On the cam of a strain wave gear sits a thin ball bearing. Something must keep its inner ring and its plastic cage from creeping off. Datum: the inner ring's upper face.
- Inner ring: about 25.1 to 26.6 mm in diameter, slightly oval.
- Cage: 28.3 to 30.7 mm, its back 0.4 mm below the datum. The outer ring's bore shrinks to 31.8 mm at its narrowest and must not be touched.
- Shaft: a 5 mm journal through the middle.
- Above: a ball bearing pressed on that journal holds the piece down. Its lower face lies 1.225 mm above the datum, and only its inner ring, up to 7.5 mm across, may be touched.
- A ceiling that turns far more slowly lies 1.4 mm above the datum.
- Thrust up to 120 N passes from ring to bearing, at up to 8,500 rpm.
- One per unit, 3,000 a year.

The piece is a thin disc with a small hub. The disc is 30 mm across: it covers the ring and most of the cage, yet stays 0.9 mm clear of the outer ring's narrowest point all round.

The hub is 7 mm across, so it meets only the upper bearing's inner ring, and it rises exactly 1.225 mm to close the stack. The disc is 0.8 mm thick, which keeps 0.4 mm below the bearing's outer parts and 0.6 mm below the ceiling.

That thin disc carries the thrust. Taken as plain strips fixed at the hub, it sees 6 × 120 × 9.4 / (2π × 3.5 × 0.8²) = 480 MPa, and less in truth, since the disc also holds itself round. Quenched and tempered 42CrMo4, which yields at 750 MPa or more in bar of this thickness, bears that.

It is turned from bar and parted off, and its seat is then ground flat, so that it presses evenly on the ring. The bore is 5.1 mm, an easy fit on the journal.

The part in build123d (millimetres):

```python
"""Cage retainer. Origin: the face on the flexible bearing's inner ring. The upper ball bearing holds it down."""

from build123d import *

BREAK = 0.3  # small edges and lead-ins
UPPER_BEARING = (5, 13, 4)  # 695, clearance C3
SHIM_T = 0.45
END_FLOAT = 0.05  # of the input shaft, set by the choice of shim
RING_H = 14.1
INNER_RISE = 1  # of the output bearing's inner ring above its outer ring
FLEX_H = 23.2
BRIM_T = 2.4
SPLINE_H = 6
FLEX_INNER_W = 6.35
BALL_SUNK = 3.3  # ball centres below the flexspline's mouth
RETAINER_D, RETAINER_T, RETAINER_HUB_D, RETAINER_BORE = 30, 0.8, 7, 5.1  # keeps ring and cage on the cam
COVER_T = 4
POCKET_H = 5.3
SHAFT_OUT = 15  # beyond the cover
Z_COVER = SHAFT_OUT
Z_FLEX = Z_COVER + COVER_T
Z_RING = Z_FLEX + BRIM_T
Z_INNER = Z_RING + INNER_RISE
Z_SPLINE = Z_INNER + RING_H
Z_FLANGE = Z_SPLINE + SPLINE_H
Z_BALLS = Z_FLEX + FLEX_H - BALL_SUNK
Z_RETAINER = Z_BALLS + FLEX_INNER_W / 2
SHAFT_L = Z_FLANGE + POCKET_H - END_FLOAT - SHIM_T
Z_UPPER_BEARING = SHAFT_L - UPPER_BEARING[2]
UP = (Align.CENTER, Align.CENTER, Align.MIN)


def rims(part, *where):
    """The round edges of a part at each (diameter, height)."""
    circles = part.edges().filter_by(GeomType.CIRCLE)
    return [e for e in circles if any(abs(2 * e.radius - d) < 0.001 and abs(e.arc_center.Z - z) < 0.001 for d, z in where)]


with BuildPart() as retainer:
    Cylinder(RETAINER_D / 2, RETAINER_T, align=UP)
    Cylinder(RETAINER_HUB_D / 2, Z_UPPER_BEARING - Z_RETAINER, align=UP)
    Hole(RETAINER_BORE / 2)
    chamfer(rims(retainer, (RETAINER_D, RETAINER_T)), BREAK)

result = retainer.part
```
